Anyone near a robotic mower must be able to halt it with one push. The button sits in an open bay on top of the machine, in sun and rain, and works a switch inside the sealed body.

Requirements, with heights from the bay's floor on the button's axis:
- Bay: 62 mm wide at its floor.
- Guide: a bore through the floor, 8.7 mm at the top and 8.3 mm at its lower end, 24.2 mm down.
- Seal: an O-ring 8.5 × 1.5 in a 10.9 mm recess at the top of the guide.
- Return spring: 14 mm outside, 12 mm inside, standing on a 1 mm washer and 10 mm long at rest.
- Travel: 3 mm, with a positive stop both ways.
- Switch: plunger top 30 mm below the floor; it trips after 0.8 mm and allows 2.1 mm.
- Load: 60 N by hand.
- Red, easily seen; 3,000 a year.

A palm push of 60 N must end on the body and not on the small switch. The button is therefore a 40 mm mushroom whose skirt stands 3 mm above the floor and lands on it. The skirt's edge is 2 mm wide, so it sees 60 / 239 mm² = 0.25 MPa.

I mould it in red polycarbonate for impact. The stem tapers from 8.7 mm under the head to 8.0 mm at its end. That is draft for the mould, and it follows the guide's own taper with 0.2 to 0.3 mm of play. Where it passes the O-ring it is 8.5 mm across, which squeezes the cord by about 0.3 mm.

A long cored hole in the stem takes a 4.2 mm thread-forming screw with a washer. The washer stops the upward stroke against the guide's end, and the screw's head meets the plunger after about 1.3 mm. The switch trips at about 2.1 mm, and full travel presses the plunger 1.7 mm, inside its limit.

The part in build123d (millimetres):

```python
"""Stop button."""

from functools import cache
from math import atan2, cos, tan
from build123d import *

WALL = 3
CORNER_R = WALL / 2  # inside corners between moulded walls
ROOT_R = 0.8  # at the roots of ribs and bosses
STOP_R = 20
STOP_FLOOR_Z = 261
STOP_TRAVEL = 3
STOP_GUIDE_Z = 236.8
SPRING_SEAT = (15, 9, 1)  # keeps the stem's O-ring in its recess
STOP_SPRING = dict(wire=1, outer=14, active_coils=3, free_length=18, fitted_length=10)


def outline(corners, inset=0):
    """A face through corners (u, v, radius), moved inward by inset."""
    corners = [(*c, 0)[:3] for c in corners]
    if sum(a[0] * b[1] - a[1] * b[0] for a, b in zip(corners, corners[1:] + corners[:1])) < 0:
        corners.reverse()
    points, turns = [Vector(c[0], c[1]) for c in corners], []
    for k, point in enumerate(points):
        come, go = (point - points[k - 1]).normalized(), (points[(k + 1) % len(points)] - point).normalized()
        half = atan2(come.cross(go).Z, come.dot(go)) / 2
        corner = point + Vector(-come.Y, come.X) * inset - come * inset * tan(half)
        radius = corners[k][2] and max(corners[k][2] - inset * (1 if half > 0 else -1), 0.6)
        reach = radius * tan(abs(half))
        turns.append((corner - come * reach, radius and corner + (go - come).normalized() * radius * (1 / cos(half) - 1), corner + go * reach))
    edges = []
    for k, (start, middle, end) in enumerate(turns):
        if (start - turns[k - 1][2]).length > 1e-5:
            edges.append(Edge.make_line(turns[k - 1][2], start))
        if isinstance(middle, Vector):
            edges.append(Edge.make_three_point_arc(start, middle, end))
    return Face(Wire(edges))


def section(corners):
    """Half a section (r, z) to revolve about z."""
    return Plane.XZ * outline(corners)


@cache
def make_stop_button():
    under = SPRING_SEAT[2] + STOP_SPRING["fitted_length"]
    stem = STOP_GUIDE_Z - STOP_FLOOR_Z
    with BuildPart() as button:
        revolve(section([(0, under + 3), (STOP_R - 0.3, under + 2.2, 3), (STOP_R, STOP_TRAVEL), (STOP_R - 2, STOP_TRAVEL), (STOP_R - 2.6, under, CORNER_R), (4.35, under, ROOT_R),
                         (4, stem), (1.72, stem), (1.38, under - 1), (0, under - 1)]), Axis.Z)
    return button.part


result = make_stop_button()
```
